- Stands in high vacuum and carries 200 A, 2 minutes in 10, from a horizontal copper rod up to an arm that holds a glowing boat.
- Datum: the rod's axis. The rod's end is 10 mm across for 18 mm, up to a 12 mm shoulder.
- The arm, 16 mm wide with a 5.5 mm hole, lies 65 mm above the axis.
- About 60 W of heat comes down from the arm. A braided strap with a flat end, 20 x 7 mm with a 6.5 mm hole, leads it away. The hole is 11 mm below the rod's axis, and the strap lies 8 mm to the side of it.
- The chamber floor is 62.5 mm below the axis.
- At assembly the post must turn on the rod until the boat's holes line up.
- 40 a year.

Heat sizes this post, not current. In a 16 mm square bar of OFHC copper, 200 A is only 0.8 A/mm². But 60 W over 65 mm drops 60 x 0.065/(390 x 256e-6) = 39 K; a 10 mm bar would drop 100 K.

The rod runs through a 10 mm bore. A 1 mm slit from the bore down to the foot makes two jaws, so the post turns freely until an M5 screw across them closes it on the rod. The same screw presses the strap on, right beside the clamp. One jaw is drilled clear, the other threaded.

The foot ends 18 mm below the axis, and the top has an M5 thread, 12 mm deep, for the arm. It is milled from flat bar, the slit last, so that the bore is cut in solid metal.

The model, in FreeCAD:

```python
"""Electrode post."""

import FreeCAD as App
import Part
from FreeCAD import Vector

PITCH = {2: 0.4, 3: 0.5, 4: 0.7, 5: 0.8, 6: 1, 8: 1.25}
CORE = {2: 1.6, 3: 2.5, 4: 3.3, 5: 4.2, 6: 5, 8: 6.8}
CLEAR = {2: 2.4, 3: 3.4, 4: 4.5, 5: 5.5, 6: 6.6, 8: 9}
TAP_RUN_OUT = 3
ROD_INNER_D = 10
SLIT = 1
ELECTRODE_W = 16
ELECTRODE_BELOW = 18
ELECTRODE_ABOVE = 65
ELECTRODE_SCREW = 11
ARM_TAP = 12
ALONG_X = Vector(1, 0, 0)
ALONG_Y = Vector(0, 1, 0)
POST_SCREW = Vector(0, -ELECTRODE_W / 2, -ELECTRODE_SCREW)


def tapped(d, depth):
    """A blind tapped hole down from z = 0."""
    floor = -depth - TAP_RUN_OUT * PITCH[d]
    tip = 0.3 * CORE[d]
    thread = Part.makeCylinder(d / 2, depth, Vector(0, 0, -depth))
    core = Part.makeCylinder(CORE[d] / 2, -depth - floor, Vector(0, 0, floor))
    point = Part.makeCone(0, CORE[d] / 2, tip, Vector(0, 0, floor - tip))
    return thread.fuse([core, point])


post = Part.makeBox(
    ELECTRODE_W, ELECTRODE_W, ELECTRODE_BELOW + ELECTRODE_ABOVE,
    Vector(-ELECTRODE_W / 2, -ELECTRODE_W / 2, -ELECTRODE_BELOW),
)
post = post.cut(Part.makeCylinder(ROD_INNER_D / 2, 2 * ELECTRODE_W, Vector(-ELECTRODE_W, 0, 0), ALONG_X))
post = post.cut(Part.makeBox(
    ELECTRODE_W, SLIT, ELECTRODE_BELOW,
    Vector(-ELECTRODE_W / 2, -SLIT / 2, -ELECTRODE_BELOW),
))
# M5
post = post.cut(Part.makeCylinder(CLEAR[5] / 2, ELECTRODE_W / 2, POST_SCREW, ALONG_Y))
post = post.cut(Part.makeCylinder(2.5, 2 * ELECTRODE_W, POST_SCREW, ALONG_Y))
post = post.cut(tapped(5, ARM_TAP).translated(Vector(0, 0, ELECTRODE_ABOVE)))

result = post
Part.show(result)
```
